Water enters a floating pool skimmer through a tunnel and must carry leaves up into a basket. This part is the tunnel's floor between bow and basket. x from the middle, y from the bow, z from the keel, in mm.

- Tunnel walls: x = ±113 at y = 42, ±109.8 from y = 80 on.
- Basket: its front wall stands at y = 190, lip at z = 52. It is pushed home against this part with up to 20 N.
- Fixing seats in the hull's underside: (±120, 80) and (±120, 178), facing down at z = 6, each 14 wide along y.
- A rotor turns above, axis y = 150, z = 88, radius 21.5; leaves need 20 of room under it.
- Nothing may hang below z = 0.
- Leaves should slide over it while part of the water drains through.
- Chlorinated water and sun. 20,000 a year.

Leaves need a gentle slope that ends level with the basket, and water needs a way through it. I mould the part in ASA, which stands sun and pool water.

The slope climbs from z = 9.7 at y = 42 to z = 53 at y = 190, about 16°, and ends 1 mm above the lip, so leaves drop over it. The rotor clears the slope by about 23 mm.

Slots 3.3 mm wide at 5.5 mm pitch run with the flow, so that stems slide along them. Wavy ribs cross them every 42 mm and tie the bars together. They are 3.5 mm wide along the flow, but only about 1.1 mm thick where they run steepest. All openings are cut straight up, so the mould needs no slides.

The sheet is 2.8 mm thick. The basket pushes on the head, so a rib there reaches down 14 mm below the top edge. Side cheeks about 2.5 mm thick stiffen the long edges and rise at the foot to z = 29. Four ears, 2.5 mm thick, reach under the hull to the fixing seats.

The model, in CadQuery:

```python
"""Ramp."""

import math
import cadquery as cq

DRAFT = 0.7
LEAN = math.tan(math.radians(DRAFT))
CLEAR = 3.3
SIDES = (1, -1)
RAMP_HALF, RAMP_FOOT, RAMP_HEAD, RAMP_T = 107, (42, 9.7), (190, 53), 2.9
EAR_X, EAR_YS, EAR_W, EAR_Z = 120, (80, 178), 13, (3.5, 6)
SLOT_PITCH, SLOT_W, SLOT_COUNT, RAMP_RIM = 5.5, 3.3, 18, 3
CHEEK_TOP, CHEEK_RAKE = 29, 6
RAMP_RIB = 14
WAVE = [(0, 58), (17, 80), (34, 47), (50, 80), (69, 58), (87, 80), (104, 47)]  # troughs and crests of the first rib
WAVE_PITCH, WAVE_W = 42, 3.5
EYES, EYE, EYE_RIM = [(0, 72), (69, 72), (-69, 72)], (5, 8), 2.8


def pad(xs, ys, start, end):
    """A block that spans xs and ys at height start and narrows by its draft on the way to end."""
    width, length = abs(xs[1] - xs[0]), abs(ys[1] - ys[0])
    less = abs(end - start) * LEAN
    return (
        cq.Workplane("XY", origin=(sum(xs) / 2, sum(ys) / 2, start))
        .rect(width, length)
        .workplane(offset=end - start)
        .rect(width - 2 * less, length - 2 * less)
        .loft(ruled=True)
    )


def around(middle, size):
    return middle - size / 2, middle + size / 2


def grown(span, by):
    return span[0] - by, span[1] + by


RAMP_SLOPE = (RAMP_HEAD[1] - RAMP_FOOT[1]) / (RAMP_HEAD[0] - RAMP_FOOT[0])


def ramp_plane(below=0):
    return cq.Plane(origin=(0, RAMP_FOOT[0], RAMP_FOOT[1] - below), xDir=(1, 0, 0), normal=(0, -RAMP_SLOPE, 1))


def above(plane):
    """A block that fills the space on the upper side of a plane."""
    return cq.Workplane(plane).box(600, 600, 200, centered=(True, True, False))


def wave(x):
    """Where the first wavy rib crosses x."""
    (x0, y0), (x1, y1) = next(pair for pair in zip(WAVE, WAVE[1:]) if pair[1][0] >= abs(x))
    return y0 + (y1 - y0) * (1 - math.cos(math.pi * (abs(x) - x0) / (x1 - x0))) / 2


def ramp_slots(height):
    first, last = RAMP_FOOT[0] + RAMP_RIM, RAMP_HEAD[0] - RAMP_RIM
    slots = cq.Workplane("XY")
    for column in range(-SLOT_COUNT, SLOT_COUNT):
        edges = around((column + 0.5) * SLOT_PITCH, SLOT_W)
        for row in range(-1, 4):
            near = [(x, max(wave(x) + row * WAVE_PITCH + WAVE_W / 2, first)) for x in edges]
            far = [(x, min(wave(x) + (row + 1) * WAVE_PITCH - WAVE_W / 2, last)) for x in edges]
            if all(b[1] - a[1] > 2 for a, b in zip(near, far)):
                slots = slots.polyline([*near, *far[::-1]]).close()
    rims = cq.Workplane("XY").pushPoints(EYES).ellipse(EYE[0] + EYE_RIM, EYE[1] + EYE_RIM).extrude(height)
    eyes = cq.Workplane("XY").pushPoints(EYES).ellipse(*EYE).extrude(height)
    pattern = slots.extrude(height).cut(rims)
    return pattern.solids().filter(lambda s: s.Volume() > 9 * height).add(eyes)


def under_ramp(low):
    """The room between the ramp's cheeks, from height low up to its underside."""
    spans = grown((-RAMP_HALF, RAMP_HALF), LEAN * (EAR_Z[0] - low) - 2.3), grown((RAMP_FOOT[0], RAMP_HEAD[0]), 3)
    room = pad(*spans, low, 60).cut(above(ramp_plane(RAMP_T)))
    return room.union(pad(*spans, low, RAMP_FOOT[1] - 2))  # thins the foot


def make_ramp():
    ramp = pad(
        (-RAMP_HALF, RAMP_HALF),
        (RAMP_FOOT[0], RAMP_HEAD[0] + LEAN * (RAMP_HEAD[1] - EAR_Z[0])),
        EAR_Z[0],
        60,
    ).cut(above(ramp_plane()))

    bars = (
        cq.Workplane("XY", origin=(0, 0, EAR_Z[0]))
        .pushPoints([(0, y) for y in EAR_YS])
        .rect(2 * EAR_X + EAR_W, EAR_W)
        .extrude(EAR_Z[1] - EAR_Z[0])
        .edges("|Z")
        .fillet(3)
    )
    ramp = ramp.union(bars)

    # they stand up at the foot and run out into the slope
    rake = cq.Plane(
        origin=(0, RAMP_FOOT[0], RAMP_FOOT[1] - 2),
        xDir=(1, 0, 0),
        normal=(0, -1, CHEEK_RAKE / (CHEEK_TOP - RAMP_FOOT[1])),
    )
    for s in SIDES:
        cheek = pad((s * (RAMP_HALF - 3), s * RAMP_HALF), (RAMP_FOOT[0], RAMP_HEAD[0]), EAR_Z[0], CHEEK_TOP)
        ramp = ramp.union(cheek.cut(above(rake)))

    ramp = ramp.cut(under_ramp(0))
    rib = pad(
        (1 - RAMP_HALF, RAMP_HALF - 1),
        around(RAMP_HEAD[0] - RAMP_RIM / 2, 2.2),
        RAMP_HEAD[1] - 1.5,
        RAMP_HEAD[1] - RAMP_RIB,
    )
    ramp = ramp.union(rib)  # stiffens the head

    ears = [(s * EAR_X, y) for s in SIDES for y in EAR_YS]
    ramp = ramp.cut(cq.Workplane("XY").pushPoints(ears).circle(CLEAR / 2).extrude(10))
    return ramp.cut(ramp_slots(60))


result = make_ramp()
```
